The fork that carries a drone's camera head has a round barrel at the end of each arm. One barrel holds a motor, the other a stub axle. This part closes either barrel and is all that keeps its contents from sliding out or turning.

From the barrel's axis, with x along the arm:

- The barrel's end is 23 mm across. The arm behind it is 16 mm high and flat to x 39.5.
- An open wire channel, 3.2 mm wide, runs in that face from the axis to x 39 and must be covered.
- Motor and axle both have M2 threads on an 8 mm square round the axis. The arm has M2 threads at x 25, 4.8 mm above and below the middle.
- The motor's torque peaks at 0.04 N m. A hard landing pulls along the axis with 10 N.
- The face lies 33 mm from the fork's own turning axis, and a fixed frame passes at 38.2 mm.
- 2,000 a year, half for each side.

Room outside the fork sets the thickness. With a 2 mm plate the rim of the round end swings at √(35² + 11.5²) = 36.8 mm, which leaves 1.4 mm to the frame. A third millimetre would leave only 0.4. Screw heads must not stand proud either, so all six holes are countersunk. Each countersink is 1.2 mm deep and leaves 0.8 mm of metal under it.

The outline follows the barrel and arm, so the plate covers the wire channel. It is symmetrical about the arm's middle line, so one piece serves both sides.

The 10 N pull bends the plate at the arm's two screws, 25 mm from the axis. Taking both countersinks at full diameter, 6.8 x 2 mm is left, and 250 N mm gives 55 MPa. 6061 bears that several times over. The 0.04 N m is a force of under 2 N at that distance.

The plate is laser-cut, then drilled and countersunk in a jig, and anodised.

The model, in build123d:

```python
"""Yoke cover. The flange on which the pitch motor or the idler pin stops in its barrel; it closes the wire channel. Its outer face is on top."""

import math
from build123d import *

CORNERS = [(1, -1), (-1, -1), (-1, 1), (1, 1)]  # signs of x and y at the four corners of a hole pattern
BARREL_D = 23
GM_PITCH = 8
YOKE_BAR_YS = (35, 42)
YOKE_H = 16
COVER_T = 2
COVER_SCREW_Y = 25
COVER_SCREW_Z = 4.8
YOKE_CHAMFER = 2.5
CLEAR = {2: 2.2, 2.5: 2.7, 3: 3.2, 4: 4.3}
CUT = Mode.SUBTRACT


def slope(degrees):
    return math.tan(math.radians(degrees))


def grid(w, h, x=0, y=0):
    """The four corners of a hole pattern."""
    return [(x + sx * w / 2, y + sy * h / 2) for sx, sy in CORNERS]


def rods(places, d, start, end, plane=Plane.XY, draft=0):
    """Pins or holes at places on a plane, from start to end along its normal; d holds at the start, and draft narrows them toward the end."""
    length = abs(end - start)
    feet = [Plane(plane.from_local_coords((u, v, start)), x_dir=plane.x_dir, z_dir=plane.z_dir * (end - start)) for u, v in places]
    return [Solid.make_cone(d / 2, d / 2 - length * slope(draft), length, f) if draft else Solid.make_cylinder(d / 2, length, f) for f in feet]


def countersinks(places, d, head, start, end, plane=Plane.XY):
    way = math.copysign(1, end - start)
    return rods(places, CLEAR[d], start, end, plane) + rods(places, head, start, start + way * (head - CLEAR[d]) / 2, plane, draft=45)


GM_SCREWS = grid(GM_PITCH, GM_PITCH)
COVER_SCREWS = [(COVER_SCREW_Y, s * COVER_SCREW_Z) for s in (1, -1)]
SINK_M2 = 4.6  # countersink for ISO 10642 M2


def yoke_side(end):
    """A barrel on the end of an arm, seen along the pitch axis."""
    with BuildSketch(mode=Mode.PRIVATE) as side:
        Circle(BARREL_D / 2)
        Rectangle(end, YOKE_H, align=(Align.MIN, Align.CENTER))
        fillet([v for v in side.vertices() if 1 < v.X < BARREL_D / 2], 3.2)
    return side.sketch


with BuildPart() as cover:
    extrude(yoke_side(YOKE_BAR_YS[1] - YOKE_CHAMFER), amount=COVER_T)
    add(countersinks(GM_SCREWS + COVER_SCREWS, 2, SINK_M2, COVER_T, 0), mode=CUT)

result = cover.part
```
